A robot's wrist needs a free-running gear midway between two equal spur gears, each of 24 teeth, module 1.5, 20°, 39 mm across and 12 mm wide, with their axes 72 mm apart. It turns on two ball bearings of 10 × 22 × 6 on a fixed pin; from the pin's shoulder these lie at 0 to 6 and 7 to 13 mm, a clip holds the inner rings at 13 mm, and the neighbours' teeth run from 0 to 12 mm. Each neighbour loads it with up to 610 N, in both directions, at 3,100 rpm in grease, and the yearly number is 2,000.

With the axis 36 mm from both neighbours, 24 teeth of module 1.5 fit exactly. The gear is 13 mm wide, the length of the bearing stack, so it covers the neighbours' 12 mm faces.

It is a toothed ring with the bearings inside. Each end has a seat of 22 mm, ground for a light press. Between them is a land 1 mm wide and 19 mm in bore, which touches only the outer rings. With the inner rings held on the pin, the land keeps the gear from wandering endwise.

About 5 mm of steel remain between bearings and tooth roots, one and a half times the tooth's height, so the rim backs the teeth. An idler's teeth are bent both ways in every turn, which is the reason for case-hardened 16MnCr5. The ring is turned and hobbed, and ground in the bore and on the tooth flanks after hardening. It passes no torque to its pin and has no keyway.

CAD program (CadQuery, mm):

```python
"""Idler gear, about z. The pin's shoulder, from which the brief measures, lies at z = 70, and the clip at z = 83."""

from math import acos, cos, degrees, pi, radians, sin, tan
import cadquery as cq

BACKLASH = 0.02  # off each spur tooth, in modules; the flanks are ground after hardening
PRESS = 0.012

module, teeth = 1.5, 24
start, end = 70, 83
outside = 39
bore = 22 - PRESS
rib, rib_start, rib_end = 19, 76, 77
edge = 0.3


def polar(radius, angle):
    return cq.Vector(radius * cos(radians(angle)), radius * sin(radians(angle)), 0)


def half_tooth(module, teeth, radius, play):
    """Half the angle that an involute tooth of 20 degrees spans at a radius."""
    base = module * teeth / 2 * cos(radians(20))
    roll = acos(min(base / radius, 1))
    return degrees((pi / 2 - play / module) / teeth + tan(radians(20)) - radians(20) - tan(roll) + roll)


def toothed(m, n, play):
    """The outline of n teeth of module m."""
    root, tip = m * (n / 2 - 1.25), m * (n / 2 + 1)
    radii = [root + 0.3 * m + (tip - root - 0.3 * m) * k / 5 for k in range(6)]
    flank = [polar(r, -half_tooth(m, n, r, play)) for r in radii]
    foot = half_tooth(m, n, radii[0], play) + degrees(0.25 * m / root)
    side = cq.Edge.makeSpline(flank)
    fillet = cq.Edge.makeTangentArc(flank[0], side.tangentAt(0) * -1, polar(root, -foot))
    tooth = [
        fillet,
        side,
        cq.Edge.makeThreePointArc(flank[-1], polar(tip, 0), cq.Vector(flank[-1].x, -flank[-1].y, 0)),
        side.mirror("XZ"),
        fillet.mirror("XZ"),
        cq.Edge.makeThreePointArc(polar(root, foot), polar(root, 180 / n), polar(root, 360 / n - foot)),
    ]
    turns = [cq.Location(cq.Vector(0, 0, 0), cq.Vector(0, 0, 1), 360 * k / n) for k in range(n)]
    return cq.Wire.assembleEdges([e.moved(turn) for turn in turns for e in tooth])


blank = (
    cq.Workplane("XZ")
    .polyline([
        (outside / 2 - edge, start),
        (outside / 2, start + edge),
        (outside / 2, end - edge),
        (outside / 2 - edge, end),
        (bore / 2 + edge, end),
        (bore / 2, end - edge),
        (bore / 2, rib_end),
        (rib / 2 + edge, rib_end),
        (rib / 2, rib_end - edge),
        (rib / 2, rib_start + edge),
        (rib / 2 + edge, rib_start),
        (bore / 2, rib_start),
        (bore / 2, start + edge),
        (bore / 2 + edge, start),
    ])
    .close()
    .revolve(360, (0, 0, 0), (0, 1, 0))
)

rim = toothed(module, teeth, BACKLASH * module)
toothing = cq.Workplane(
    obj=cq.Solid.extrudeLinear(rim, [], cq.Vector(0, 0, end - start + 2))
).translate((0, 0, start - 1))

result = blank.intersect(toothing)
```
